- Holds the camera at the nose of a racing quadcopter that leans forward 45° in fast flight. The view should then be level or slightly up.
- Camera: 19 to 20 mm wide, 14 mm lens, M2 side screws 2 to 5 mm behind its shoulder, with 3.5 mm heads.
- Datum: on the lower deck, midway between two round posts of 5 mm diameter at y = ±15. They stand 30 mm tall between two plates.
- The deck ends 3.8 mm ahead of the posts. The upper plate's front edge is hollowed between them, to 0.5 mm behind their line.
- Propeller discs of 63.5 mm radius turn about (26.5, ±81.5).
- It goes on before the upper plate. Outdoor use, with frequent crashes.

Tilting the lens up 50° leaves the view 5° above the horizon at full lean. The angle is fixed, which keeps the pod in one piece.

Two sleeves slide down the posts. They are bored 4.9 mm and slit, so they spring open and grip, mainly at the foot, as a scallop hollows their backs higher up; at 30 mm long they are shut in between the plates. The hood's brow stands in the upper plate's hollow with 0.2 mm of play.

PETG cheeks don't bend aside, so the pocket is open behind and the camera slides in along its own axis before the pod is fitted. It is 20.4 mm wide. Slots take the side screws anywhere from 2 to 5 mm behind the shoulder, and wider recesses keep their heads clear of the posts. A collar of 18.2 mm, bored 14.6 mm, surrounds the lens. The pod is printed upright so that the sleeves come out round. It then stands on the narrow lip that hangs 2 mm down in front of the deck's edge, so the sleeves' feet need support under them.

CAD program (build123d, mm):

```python
"""Camera pod. About the deck between the front standoffs."""

from math import atan2, cos, degrees, radians, sin, sqrt
from build123d import *

STANDOFF_L, STANDOFF_D = 30, 5
M2_PRINTED = 2.4
PRINT_PLAY, LEAD_IN = 0.2, 0.4
FRONT_POST = (32.5, 15)
ROOT_BLEND_R = 8
POST_EAR_R = 3.8
TOP_HALF_W = FRONT_POST[1] + POST_EAR_R
TOP_SHOULDER_X, TOP_TAIL, TOP_TAIL_R = -21, (-37, 14.4), 2.4
TOP_NOTCH_X, TOP_BAY_R = -30.7, 24.5
CAMERA_TILT = 50
LENS_AT = (13.8, 27)
LENS_D, LENS_LEAD_IN, COLLAR_D, COLLAR_L = 14.6, 2, 18.2, 7.5
CAMERA_W, CAMERA_R, CAMERA_FRONT = 20.4, 1, 10  # room for a 19 to 20 mm micro camera with a 14 mm lens
PIVOT_BEHIND = (2, 5)  # slots for the camera's M2 side screws, so far behind its shoulder
PIVOT_HEAD_D, PIVOT_WALL = 4.2, 1.6  # their heads lie inboard of the standoffs
POD_SHOULDER, POD_NOSE, POD_NOSE_R = (3.5, 16.3), (16.7, 10.5), 3
POD_CREST_R, POD_EDGE_R = 3, 0.8
COLLAR_EDGE_R, COLLAR_ROOT_R, LENS_EDGE_R = 1, 0.7, 0.7
POD_BROW, POD_CREST, POD_CHEEK, POD_CHIN, POD_THROAT = (-1, 32.6), (7, 30.3), (16.8, 19.5), (16.8, 12.3), (5.8, -0.6)
POD_LIP = 2
SLEEVE_D, SLEEVE_L = 7.5, STANDOFF_L  # shut in between the plates
SLEEVE_BORE, SLIT_W = STANDOFF_D - 0.1, 0.8  # slit sleeves spring open on the standoffs and grip them
POD_SLIT_ANGLE = 195  # of the left sleeve
SCALLOP_AT, SCALLOP_R = (-9.5, 19), 10.7
ON_BASE = (Align.CENTER, Align.CENTER, Align.MIN)


def both(*points):
    """Each point, and its twin on the right side."""
    return [(x, side * y) for x, y in points for side in (1, -1)]


def polar(start, length, angle):
    return (start[0] + length * cos(radians(angle)), start[1] + length * sin(radians(angle)))


def nearest(sketch, *points):
    return [sketch.vertices().sort_by_distance(point)[0] for point in points]


def anticlockwise(points):
    area = sum(a[0] * b[1] - b[0] * a[1] for a, b in zip(points, points[1:] + points[:1]))
    return points if area > 0 else points[::-1]


def rounded(corners):
    """An outline through corners (x, y, radius)."""
    with BuildSketch() as outline:
        Polygon(*anticlockwise([corner[:2] for corner in corners]), align=None)
        for x, y, radius in corners:
            if radius:
                fillet(nearest(outline, (x, y)), radius)
    return outline.sketch


def symmetric(left_half):
    return left_half + [(x, -y, radius) for x, y, radius in reversed(left_half) if y]


BAY_X = FRONT_POST[0] + sqrt((TOP_BAY_R + POST_EAR_R) ** 2 - FRONT_POST[1] ** 2)  # centre of the hollow between the front ears
BAY_END = polar(FRONT_POST, POST_EAR_R, -degrees(atan2(FRONT_POST[1], BAY_X - FRONT_POST[0])))


def top_plate_outline():
    shoulder, edge = (TOP_SHOULDER_X, TOP_HALF_W), (FRONT_POST[0], TOP_HALF_W)
    with BuildSketch() as outline:
        with BuildLine():
            RadiusArc((BAY_X - TOP_BAY_R, 0), BAY_END, TOP_BAY_R)
            RadiusArc(BAY_END, edge, -POST_EAR_R)
            Polyline(edge, shoulder, TOP_TAIL)
            TangentArc((TOP_NOTCH_X, 0), TOP_TAIL, tangent=(0, 1))
            mirror(about=Plane.XZ)
        make_face()
        fillet(nearest(outline, *both(TOP_TAIL)), TOP_TAIL_R)
        fillet(nearest(outline, *both(shoulder)), ROOT_BLEND_R)
    return outline.sketch


def clip_bore(bore, outer, length):
    """The bore of a spring clip, with a lead-in at the lower end and a slit toward +x."""
    with BuildPart(mode=Mode.PRIVATE) as room:
        Cylinder(bore / 2, length, align=ON_BASE)
        Cone(bore / 2 + LEAD_IN, bore / 2, LEAD_IN, align=ON_BASE)
        Box(outer / 2, SLIT_W, length, align=(Align.MIN, Align.CENTER, Align.MIN))
    return room.part


def at_posts(post_y, angle):
    """The places of a pair of sleeves, each turned to its slit."""
    return [Location((0, side * post_y), side * angle) for side in (1, -1)]


post_y = FRONT_POST[1]
lip_x = POST_EAR_R + PRINT_PLAY
look = (cos(radians(CAMERA_TILT)), 0, sin(radians(CAMERA_TILT)))
lens = Plane((LENS_AT[0], 0, LENS_AT[1]), x_dir=(0, 1, 0), z_dir=look)
pivot = polar(LENS_AT, -CAMERA_FRONT - sum(PIVOT_BEHIND) / 2, CAMERA_TILT)
plan = [(*POD_NOSE, POD_NOSE_R), (*POD_SHOULDER, 0), (POD_BROW[0], POD_SHOULDER[1], 0)]
with BuildPart() as piece:
    with BuildSketch(Plane.XZ) as side:
        with BuildLine():
            Polyline(POD_CHEEK, POD_CHIN, POD_THROAT, (POD_THROAT[0], -POD_LIP), (lip_x, -POD_LIP), (lip_x, 0), (POD_BROW[0], 0), POD_BROW, POD_CREST, POD_CHEEK)
        make_face()
        fillet(nearest(side, POD_CREST), POD_CREST_R)
    extrude(amount=TOP_HALF_W, both=True)
    with BuildSketch(Plane.XY.offset(-POD_LIP)):
        add(rounded(symmetric(plan)))
    extrude(amount=2 * STANDOFF_L, mode=Mode.INTERSECT)
    hood = piece.faces().filter_by_position(Axis.Z, POD_CHEEK[1], POD_BROW[1])
    fillet([edge for edge in hood.edges() if sum(edge in face.edges() for face in hood) == 1 and edge.center().X > 0], POD_EDGE_R)
    with BuildSketch():
        with Locations(*both((0, post_y))):
            Circle(SLEEVE_D / 2)
    extrude(amount=SLEEVE_L)
    with BuildSketch(lens):
        Circle(COLLAR_D / 2)
    extrude(amount=-COLLAR_L)
    fillet(piece.faces().sort_by(Axis((0, 0, 0), look))[-1].edges(), COLLAR_EDGE_R)
    collar = max(piece.faces().filter_by(GeomType.CYLINDER).filter_by(lambda face: face.center().X > POD_CREST[0]), key=lambda face: face.area)
    fillet([edge for edge in collar.edges() if edge.geom_type not in (GeomType.LINE, GeomType.CIRCLE)], COLLAR_ROOT_R)
    with BuildSketch(Plane.XY.offset(SLEEVE_L)):  # the brow stands in the top plate's hollow
        with Locations((-FRONT_POST[0], 0)):
            add(offset(top_plate_outline(), PRINT_PLAY, mode=Mode.PRIVATE))
    extrude(amount=STANDOFF_L, mode=Mode.SUBTRACT)
    with BuildSketch(Plane.XZ):
        with Locations(SCALLOP_AT):
            Circle(SCALLOP_R)
    extrude(amount=2 * post_y, both=True, mode=Mode.SUBTRACT)
    with BuildSketch(lens.offset(-CAMERA_FRONT)):  # no floor: a stiff pod lets the camera in only along its axis
        RectangleRounded(CAMERA_W, CAMERA_W, CAMERA_R)
    extrude(amount=-STANDOFF_L, mode=Mode.SUBTRACT)
    with Locations(lens):
        Hole(LENS_D / 2, CAMERA_FRONT)
    fillet(piece.faces().filter_by(lens).sort_by(Axis((0, 0, 0), look))[-1].inner_wires().edges(), LENS_EDGE_R)
    with Locations(lens.offset(-CAMERA_FRONT)):  # lead-in for the lens
        Cone(LENS_D / 2 + LENS_LEAD_IN, LENS_D / 2, LENS_LEAD_IN, align=ON_BASE, mode=Mode.SUBTRACT)
    with Locations(*at_posts(post_y, POD_SLIT_ANGLE)):
        add(clip_bore(SLEEVE_BORE, SLEEVE_D, SLEEVE_L), mode=Mode.SUBTRACT)
    for width, start in ((M2_PRINTED, 0), (PIVOT_HEAD_D, CAMERA_W / 2 + PIVOT_WALL)):
        with BuildSketch(*[Plane((pivot[0], way * start, pivot[1]), x_dir=look, z_dir=(0, way, 0)) for way in (1, -1)]):
            SlotCenterToCenter(PIVOT_BEHIND[1] - PIVOT_BEHIND[0], width)
        extrude(amount=TOP_HALF_W, mode=Mode.SUBTRACT)

result = piece.part
```
